At the end of each outward stroke in a 14 mm air cylinder, this part lands on a plastic bush (6.7 mm hole mouth, 12.97 mm outside) and stops piston, rod and load with 1.1 kN. It is clamped by 2,250 N between a rod shoulder 5.98 mm across, with a 4.18 mm pilot, and a piston hub with a 7.3 mm face; a 13 mm magnet begins 0.15 mm behind that hub face. Measured from the landing plane, a 0.6 mm air hole opens in the cylinder wall at 1 mm and must stay open; at 3 bar the air must start the return against about 5 N of seal drag, the inward stop adds up to 1.2 kN at the rod shoulder, and 4,000 are needed a year.

The diameter is a balance between landing area and air. At 11.5 mm it leaves a ring of 50 mm² around itself, so 3 bar pushes on the piston with 15 N before the disc has lifted, three times the seal drag. It still covers most of the bush's face.

The 1.7 mm thickness sets the magnet 1.85 mm behind the landing plane. The air hole ends at 1.3 mm, so the magnet never covers it.

Material follows from the rod shoulder. Between 5.98 mm and the disc's 4.6 mm hole edge there are only 11.5 mm². The clamp gives 196 MPa there, and the inward stop could raise it to 300 MPa. That is above the yield of ordinary 6061, so I use 7075-T6. It is turned and drilled from bar, parted off and faced to thickness. Small chamfers on all edges keep burrs off the bush.

The model, in build123d:

```python
"""Stop disc."""

from build123d import *

hole_break = 0.2
disc_d, disc_t, disc_hole, disc_break = 11.5, 1.7, 4.3, 0.15  # leaves enough piston face open to start at 3 bar
UP = (Align.CENTER, Align.CENTER, Align.MIN)

with BuildPart() as disc:
    Cylinder(disc_d / 2, disc_t, align=UP)
    chamfer(disc.edges().filter_by(GeomType.CIRCLE), hole_break)
    Hole(disc_hole / 2)
    chamfer(disc.edges().filter_by(GeomType.CIRCLE).group_by(SortBy.RADIUS)[0], disc_break)

result = disc.part
```
